A small actuator's output turns on 36 crossed rollers, 3 across and 2.9 long, on a 35 mm circle, and this part is their outer ring; 800 are needed a year. Taking the housing's shoulder as datum and measuring forwards, the roller plane is at 6.3 mm, the housing's 45 mm bore ends at 9.8, a 46.5 mm gland for a 44 x 1 O-ring runs from there to the housing's front face at 11.2, and a 45 x 3.5 lip seal has its front at 16.2; at the shoulder itself a toothed gear ring, 30 across, is attached behind by six M2 screws and two 2 mm dowels on a 25.5 circle, in a 33.6 mm room of the housing with a 0.3 chamfer at its mouth, and a toothed cup, 20.1 across, reaches it through this part. Six M2 screws from behind at radius 20.7, beside a 2 mm dowel at 20.2, hold the part against 15 N m of tilt, 200 N of thrust and 4.8 N m, the one-piece inner ring is already in place when the rollers go in, and the nose is exposed to splashes.

The raceway is cut straight into the ring, so it is 100Cr6: turned from tube, drilled, hardened at the raceway, ground, and plated with the raceway, ground seats and dowel holes masked, the spigot only behind its O-ring, since a few microns would use up the spigot's 0.01 of play. The 44.99 spigot and 30.005 gear register are ground in one chucking, from behind. The raceway can only be reached from the front, so it is ground in a second, with the spigot trued to run within 0.005; this keeps gear and bearing on one axis to about 0.003.

The groove is a 90° V with a small relief at its root for the grinding wheel. Rollers enter through a 4.5 mm radial hole, which passes their 4.2 mm diagonal. A plug closes it, held by a 1.5 mm pin.

An inward flange 3.2 thick carries the gear ring, so the mesh can be set on the bench. The M2 threads are only 4.3 deep, because their drill points end about 0.9 mm from the groove. The 48 mm nose stops 0.1 short of the housing, so the ring seats on its rear face alone, and the O-ring on the spigot stops splashes that enter the gap.

The part in CadQuery (millimetres):

```python
"""Bearing ring. Outer ring of the output bearing. It carries the circular spline (the gear ring) too, so that the gear is meshed on the bench.

z = 0 is the front face of the nose, and z runs to the rear: the housing's shoulder lies at z = 16.2.
"""

from math import cos, radians, sin, sqrt, tan
import cadquery as cq

LEAD_IN, EDGE = 0.3, 0.2
ROOT_R = 0.5  # inside corners of hardened pieces
CENTRING, SNUG = 0.01, 0.005  # mean play on the diameter: of the spigot in the housing's bore, and of the gear ring in its register
M2 = 2
M2_CORE = 1.6
DOWEL_D = 2
DOWEL_CLEAR = 2.1
POINT = tan(radians(31))  # slope of a 118 degree drill point
ROLLER_PCD, ROLLER_AT = 35, 12.9
ROLLER_D = 3
RACE_DEPTH = ROLLER_D / sqrt(2)
RACE_GAP, RACE_RELIEF_W, RACE_RELIEF = 0.6, 0.6, 0.15
PLUG_D = 4.5
PLUG_PIN_R = 21.15
PLUG_PIN_D = 1.5
RING_AT, NOSE_D, NOSE_L, NOSE_CHAMFER, NOSE_BACK_CHAMFER = 3, 48, 4.9, 0.8, 0.5
SEAL_D = 45
SEAL_L = 3.5
RING_D, RING_L = 45, 16.2
CARRIER_BORE, CARRIER_L, REGISTER_D, REGISTER_L = 21.5, 3.2, 33, 2  # inward flange and collar that carry the circular spline
RING_SCREW_R = 20.7
RING_SCREW_ANGLES = (45, 90, 135, 225, 270, 315)
RING_TAP_L, RING_DRILL_L, RING_DOWEL_OUT, RING_DOWEL_ANGLE = 4.3, 5, 2.4, 180
SPLINE_D = 30
SPLINE_PCD = 25.5
SPLINE_SCREW_ANGLES = (45, 90, 135, 225, 270, 315)
SPLINE_DOWEL_ANGLES = (0, 180)
PLATE_SCREW_R = 20.2


def polar(r, angles):
    return [(r * cos(radians(a)), r * sin(radians(a))) for a in angles]


RING_SCREWS = polar(RING_SCREW_R, RING_SCREW_ANGLES)
SPLINE_SCREWS = polar(SPLINE_PCD / 2, SPLINE_SCREW_ANGLES)
SPLINE_DOWELS = polar(SPLINE_PCD / 2, SPLINE_DOWEL_ANGLES)
RING_DOWEL = polar(PLATE_SCREW_R, (RING_DOWEL_ANGLE,))


def turned(points):
    """A turned shape, from the (diameter, z) corners of its half section."""
    half = cq.Workplane("XZ").polyline([(d / 2, z) for d, z in points]).close()
    return half.revolve(360, (0, 0, 0), (0, 1, 0))


def drilled(d, depth, core=None, core_depth=None, sink=None):
    """A blind hole that goes down from z = 0: d to depth, then the drill's core and point, with a countersunk mouth."""
    core, core_depth, sink = core or d, core_depth or depth, sink or d + 2 * EDGE
    step = [(d, -depth), (core, -depth)] if core < d else []
    return turned([(0, 0), (sink, 0), (d, (d - sink) / 2), *step, (core, -core_depth), (0, -core_depth - core / 2 * POINT)]).val()


def rims(body, *places):
    """The round edges about the axis at these (diameter, z)."""
    return body.edges("%CIRCLE").filter(lambda e: any(abs(2 * e.radius() - d) + abs(e.Center().z - z) < 0.01 for d, z in places))


def raceway(side, z):
    """V groove of the inner (side -1) or outer (side 1) ring, front to rear, with a relief at its root."""
    land, flank = ROLLER_PCD + side * RACE_GAP, RACE_DEPTH - RACE_GAP / 2
    foot, root, half = ROLLER_PCD + side * (2 * RACE_DEPTH - RACE_RELIEF_W), ROLLER_PCD + side * 2 * (RACE_DEPTH + RACE_RELIEF), RACE_RELIEF_W / 2
    return [(land, z - flank), (foot, z - half), (root, z - half), (root, z + half), (foot, z + half), (land, z + flank)]


race, bore, spigot = ROLLER_AT - RING_AT, ROLLER_PCD + RACE_GAP, RING_D - CENTRING
register, top, carrier = SPLINE_D + SNUG, RING_L + REGISTER_L, RING_L - CARRIER_L
ring = turned([(SEAL_D + 2 * EDGE, 0), (NOSE_D - 2 * NOSE_CHAMFER, 0), (NOSE_D, NOSE_CHAMFER), (NOSE_D, NOSE_L - NOSE_BACK_CHAMFER),
               (NOSE_D - 2 * NOSE_BACK_CHAMFER, NOSE_L), (spigot, NOSE_L), (spigot, RING_L - LEAD_IN), (spigot - 2 * LEAD_IN, RING_L),
               (REGISTER_D, RING_L), (REGISTER_D, top), (register + 2 * LEAD_IN, top), (register, top - LEAD_IN), (register, RING_L),
               (CARRIER_BORE, RING_L), (CARRIER_BORE, carrier), (bore, carrier),
               *raceway(1, race)[::-1], (bore, SEAL_L), (SEAL_D, SEAL_L), (SEAL_D, EDGE)])
ring = rims(ring, (SEAL_D, SEAL_L), (spigot, NOSE_L), (bore, carrier), (REGISTER_D, RING_L), (register, RING_L)).fillet(ROOT_R)

screw_hole = drilled(M2, RING_TAP_L, M2_CORE, RING_DRILL_L)
dowel_hole = drilled(DOWEL_CLEAR, RING_DOWEL_OUT + 0.5)
ring = (
    ring.copyWorkplane(cq.Workplane("XY", origin=(0, 0, RING_L)))
    .pushPoints(RING_SCREWS).cutEach(lambda loc: screw_hole.moved(loc), True)
    .pushPoints(SPLINE_SCREWS).cskHole(M2, M2 + 2 * EDGE, 90)
    .pushPoints(SPLINE_DOWELS).cskHole(DOWEL_D, DOWEL_D + 2 * EDGE, 90)
    .pushPoints(RING_DOWEL).cutEach(lambda loc: dowel_hole.moved(loc), True)
)

# Loading hole for the rollers and the pin that holds its plug
ring = ring.cut(cq.Workplane("YZ", origin=(RING_D / 2, 0, race)).circle(PLUG_D / 2).extrude(-(RING_D - ROLLER_PCD) / 2))
ring = ring.cut(cq.Workplane("XY", origin=(PLUG_PIN_R, 0, RING_L)).circle(PLUG_PIN_D / 2).extrude(-(RING_L - SEAL_L)))

result = ring
```
